Three plastic breaker poles, each 27 mm wide, stand side by side and must stay together for life. Three of these fasteners run through the whole stack.

- The bore is 2.6 mm at its tightest and widens to 3.05 mm at one end.
- Each outer face has a round recess, 5.2 mm across and 1 mm deep. The recess floors are 79 mm apart.
- Nothing may stand proud of the outer faces, because other devices sit against them.
- Load: a terminal screw tightened to 4 Nm on an outer pole tries to prise it off its neighbour. One fastener takes this alone at a lever of 100 mm: 4 Nm / 0.1 m = 40 N of pull.
- The seats are glass-filled nylon and must not be crushed when the fastener is closed.
- Indoor use in a meter cabinet; never reopened.
- 180,000 a year.

The joint is never undone and the pull is small, so a rivet will do. I make it from annealed brass tube, 2.5 mm outside with a 0.4 mm wall. The end of a thin tube rolls over under a light force, where a solid shank would have to be upset hard against the nylon.

The tube's section is π × 2.1 × 0.4 = 2.6 mm². At 40 N that is about 15 MPa, which is little for brass.

Both ends are rolled out to 3.2 mm over a loose brass washer in each recess: 5 mm across, 0.5 mm thick, with a 2.6 mm hole. At the wide end of the bore the washer has a ring about 1 mm wide to bear on, or some 12 mm², so the nylon sees about 3 MPa. The heads are 80 mm apart and 0.4 mm thick, and lie 0.1 mm below the outer faces.

A head wide enough to bear on the nylon itself would split. The middle of the tube's wall is 2.1 mm across and would be 4.4 mm across at the rim of such a head, a stretch of 110%, while even soft C260 breaks at about 65%. At 3.2 mm the stretch is 52%. Without the washer, though, a 3.2 mm head would have a ring less than 0.1 mm wide to bear on at the wide end of the bore. The rivet is nickel plated. The model below is the rivet alone; the washers are separate pieces.

CAD program (build123d, mm):

```python
"""Stack rivet."""

from build123d import *

POLES = 3
PITCH = 27
WIDTH = POLES * PITCH
RIVET_D = 2.5
RIVET_WALL = 0.4
RIVET_SEAT = 1
WASHER_T = 0.5  # a loose brass washer lies in each recess, under the head
HEAD_R = 1.6  # stretches the tube by 52%; soft C260 breaks at about 65%


def poly(*corners, mode=Mode.ADD):
    """A polygon; a third number rounds its corner."""
    face = Face(Wire.make_polygon([c[:2] for c in corners]))
    for a, b, radius in (c for c in corners if len(c) == 3):
        face = face.fillet_2d(radius, [face.vertices().sort_by_distance((a, b, 0))[0]])
    add(face if face.normal_at().Z > 0 else -face, mode=mode)


def round_piece(profile):
    with BuildPart() as piece:
        with BuildSketch(Plane.XZ):
            poly(*profile)
        revolve(axis=Axis.Z)
    return piece.part


length = WIDTH

inner, outer = RIVET_D / 2 - RIVET_WALL, RIVET_D / 2
low, high = -WASHER_T, length - 2 * RIVET_SEAT + WASHER_T  # undersides of the heads, from the first recess's floor

result = round_piece([(inner, low - 0.4, 0.4), (HEAD_R, low - 0.4, 0.3), (HEAD_R, low), (outer, low), (outer, high), (HEAD_R, high),
                    (HEAD_R, high + 0.4, 0.3), (inner, high + 0.4, 0.4)])
```
